This part carries a robot vacuum's lidar head, which turns at 300 rpm, with its motor and the stops of the sprung cap above. With x to the left, y rearward and z up from four post tops at (±26, −27.5) and (±50, 62.4) mm, the axis takes a bearing of 20 mm bore, 7 mm wide, from z 3, and inside it a coupler with a 12.5 mm shank and a 15 mm head from z 2; the motor, with a 6 mm boss and two M2 threads 17 mm apart, hangs at (−52, 0), cap springs of 5.2 mm bore stand at (±30, 31), where the cap must stop at z 13 under 30 N in all, and its 13 × 6 mm switch at (−42, 36). A wall 1.6 mm thick runs between the rear posts at y 65.3, its top level with theirs. A light barrier on the head, its 3 mm slot at radius 22.7 mm between z 4.6 and 9, must read angle and a zero mark here; 300,000 a year.

So many seats have to agree with one axis that I put them all into a single ABS moulding, a 2 mm plate with lobes to the four posts and the two cap stops.

The bearing sits on a 19.9 mm stub above a 1 mm shoulder. The play, 0.1 mm at the shoulder and 0.25 mm at the top because of the draft, is for adhesive, so no press fit loads the plastic. The stub is bored to 16.2 mm for the coupler's head, and a boss below takes the shank with 0.1 mm of play, also for adhesive.

The angle comes from a ring 1.4 mm thick, cut into 15 teeth up to z 7.5. The barrier's slot passes over it with 0.8 mm to each side, and one tooth of half width marks zero. No separate code disc is needed.

At the cap's springs stand 4.8 mm posts that guide the coils and end at z 13 as stops. They are cored to 2.4 mm against sink, and at 15 N each they see about 1 MPa. The plate under them sees more: the wall between the rear posts carries 19 of the 30 N, 34 mm behind the stops, and 19 × 34 N·mm on a section 60 mm wide and 2 mm thick gives 16 MPa, against about 40 MPa at ABS's yield. The plate sags there by about 2 mm, so under 30 N the cap stops at z 11 and misses the 13 it needs, though the head sinks with it and stays clear of the cap. Two ribs must be added on top of the plate, 1.4 mm thick and 7 mm high, at x ±25 from y 24 to 66. They raise that section's second moment from 40 to about 460 mm⁴ and leave a sag of about 0.6 mm, half of it in the plate under the head, so the stops must also grow by 0.6 mm, to z 13.6. A low rim frames the switch for gluing.

The model, in FreeCAD:

```python
"""Lidar base, about the head's axis. Its underside, which lies on the post tops, is at z 58 here: take off 58 for the brief's z."""

import math
import FreeCAD as App
import Part
from FreeCAD import Vector

WALL = 2
DRAFT, LAND = 0.6, 2.8
CLEAR_S = 2.5
SIDES = (1, -1)  # left, right
SWITCH_T = 5.8
LIDAR_Y = -39
CAP_PIVOT = (-53, 73)
CAP_SWING = 1.3
CAP_SEATS = [(s * 30, 31) for s in SIDES]  # its springs and stops
CAP_SWITCH = (-42, 36)
LIDAR_Z = 58  # underside of its base
LIDAR_SCREWS = [(s * x, y) for x, y in ((26, -66.5), (50, 23.4)) for s in SIDES]
BELT_SPAN = 52
CODE_R, CODE_T, CODE_TOP, CODE_TEETH = 22.7, 1.4, 65.5, 15  # the ring that gives the head its angle; one tooth of half the width is the zero

LIDAR_FLOOR = LIDAR_Z + WALL
BEARING_Z = LIDAR_FLOOR + 1
BEARING_EDGE = 0.3  # chamfer of the bearing 6804, and the largest radius that its seats may have
LIDAR_MOTOR_SCREWS = [(-BELT_SPAN, s * 8.5) for s in SIDES]


def rect(x0, x1, y0, y1, start, end, r=0):
    box = Part.makeBox(x1 - x0, y1 - y0, end - start, Vector(x0, y0, start))
    if r:
        box = box.makeFillet(r, [e for e in box.Edges if abs(e.Vertexes[0].Z - e.Vertexes[1].Z) > 0.1])
    return box


def oblong(length, width, start, end, r=0, at=(0, 0)):
    return rect(at[0] - length / 2, at[0] + length / 2, at[1] - width / 2, at[1] + width / 2, start, end, r)


def disc(d, start, end, at=(0, 0), draft=DRAFT):
    """A round prism from start to end, narrowing by the draft."""
    height = abs(end - start)
    place, way = Vector(at[0], at[1], start), Vector(0, 0, end - start)
    if not draft:
        return Part.makeCylinder(d / 2, height, place, way)
    return Part.makeCone(d / 2, d / 2 - height * math.tan(math.radians(draft)), height, place, way)


def discs(d, places, start, end, draft=DRAFT):
    return [disc(d, start, end, at, draft) for at in places]


def ring(outer, inner, start, end, draft):
    return disc(outer, start, end, draft=draft).cut(disc(inner, start, end, draft=-draft))


def polar(r, angle, z=0):
    return Vector(r * math.cos(math.radians(angle)), r * math.sin(math.radians(angle)), z)


def slot(a, b, width, start, end):
    a, b = Vector(a[0], a[1], start), Vector(b[0], b[1], start)
    along = (b - a).normalize() * (width / 2)
    side = Vector(-along.y, along.x, 0)
    wire = Part.Wire([
        Part.Arc(b - side, b + along, b + side).toShape(),
        Part.LineSegment(b + side, a + side).toShape(),
        Part.Arc(a + side, a - along, a - side).toShape(),
        Part.LineSegment(a - side, b - side).toShape(),
    ])
    return Part.Face(wire).extrude(Vector(0, 0, end - start))


def gap(first, last, start, end, draft):
    """The space between two teeth of the code ring, from one angle to the other."""
    wires = []
    for z, inset in ((start, 0), (end, abs(end - start) * math.tan(math.radians(draft)))):
        a, b = polar(inset, first + 90), polar(inset, last - 90)
        points = [polar(20, first, z) + a, polar(26, first, z) + a, polar(26, last, z) + b, polar(20, last, z) + b]
        wires.append(Part.makePolygon(points + points[:1]))
    return Part.makeLoft(wires, True, True)


def seat(d, at, shoulder, mouth):
    """A bore with a straight land next to its shoulder, which opens toward its mouth."""
    land = shoulder + math.copysign(LAND, mouth - shoulder)
    return [disc(d, shoulder, land, at, 0), disc(d, land, mouth, at, -2)]


def circles(shape, z, *radii):
    """The shape's circular edges of these radii at height z."""
    return [
        e for e in shape.Edges
        if isinstance(e.Curve, Part.Circle)
        and abs(e.CenterOfMass.z - z) < 0.001
        and any(abs(e.Curve.Radius - r) < 0.001 for r in radii)
    ]


screws = [(x, y - LIDAR_Y) for x, y in LIDAR_SCREWS]
rear, (x, y), pitch = screws[-1][1], CAP_SWITCH, 360 / CODE_TEETH
lobes = [slot((0, 0), at, 9, LIDAR_Z, LIDAR_FLOOR) for at in screws[:2]] + [slot((0, 0), at, 13, LIDAR_Z, LIDAR_FLOOR) for at in CAP_SEATS]
gaps = [gap((k + wide) * pitch, (k + 1) * pitch, CODE_TOP, LIDAR_FLOOR + 2, 1) for k, wide in enumerate([0.25] + [0.5] * (CODE_TEETH - 1))]
stop = CAP_PIVOT[1] - (CAP_SEATS[0][1] + 2.3 - CAP_PIVOT[0]) * math.tan(math.radians(CAP_SWING))

base = disc(68, LIDAR_Z, LIDAR_FLOOR, draft=0).multiFuse([
    slot((0, 0), (-BELT_SPAN, 0), 30, LIDAR_Z, LIDAR_FLOOR),
    rect(-30, 30, 0, rear, LIDAR_Z, LIDAR_FLOOR),
    slot(*screws[2:], 8, LIDAR_Z, LIDAR_FLOOR),
    rect(x - 6.5, 0, 0, y + 10, LIDAR_Z, LIDAR_FLOOR, 2),
    *lobes,
]).removeSplitter()
base = base.fuse(ring(2 * CODE_R + CODE_T, 2 * CODE_R - CODE_T, LIDAR_FLOOR, CODE_TOP, 1)).removeSplitter()
base = base.makeFillet(CODE_T / 2, circles(base, LIDAR_FLOOR, CODE_R + CODE_T / 2, CODE_R - CODE_T / 2))
base = base.fuse(ring(67, 64.4, LIDAR_FLOOR, LIDAR_FLOOR + 2, 1))
base = base.cut(gaps)
base = base.multiFuse([
    disc(23.4, LIDAR_FLOOR, BEARING_Z, draft=0),
    disc(19.9, BEARING_Z, BEARING_Z + 7),  # bonded seat of the bearing 6804
]).removeSplitter()
base = base.makeFillet(BEARING_EDGE, circles(base, BEARING_Z, 19.9 / 2))
switch_seat = oblong(SWITCH_T + 3, 15.8, LIDAR_FLOOR, LIDAR_FLOOR + LAND, 1, CAP_SWITCH).cut(
    oblong(SWITCH_T + 0.1, 12.9, LIDAR_FLOOR, LIDAR_FLOOR + LAND, 0, CAP_SWITCH)
)
base = base.multiFuse([
    disc(16, LIDAR_Z, LIDAR_Z - 3, draft=0),
    *discs(4.8, CAP_SEATS, LIDAR_FLOOR, stop),  # guide the cap's springs and stop it short of the lidar head
    switch_seat,
]).removeSplitter()
base = base.cut([
    disc(16.2, BEARING_Z + 7, LIDAR_FLOOR),
    *discs(2.4, CAP_SEATS, LIDAR_Z, stop - 2),
    oblong(2.4, 11.6, LIDAR_Z, LIDAR_FLOOR, 0, CAP_SWITCH),
    *seat(12.6, (0, 0), LIDAR_FLOOR, LIDAR_Z - 3),
    disc(6.1, LIDAR_Z, LIDAR_FLOOR, (-BELT_SPAN, 0), 0),
    *discs(2.2, LIDAR_MOTOR_SCREWS, LIDAR_Z, LIDAR_FLOOR, 0),
    *discs(CLEAR_S, screws, LIDAR_Z, LIDAR_FLOOR, 0),
])

result = base.removeSplitter()
Part.show(result)
```
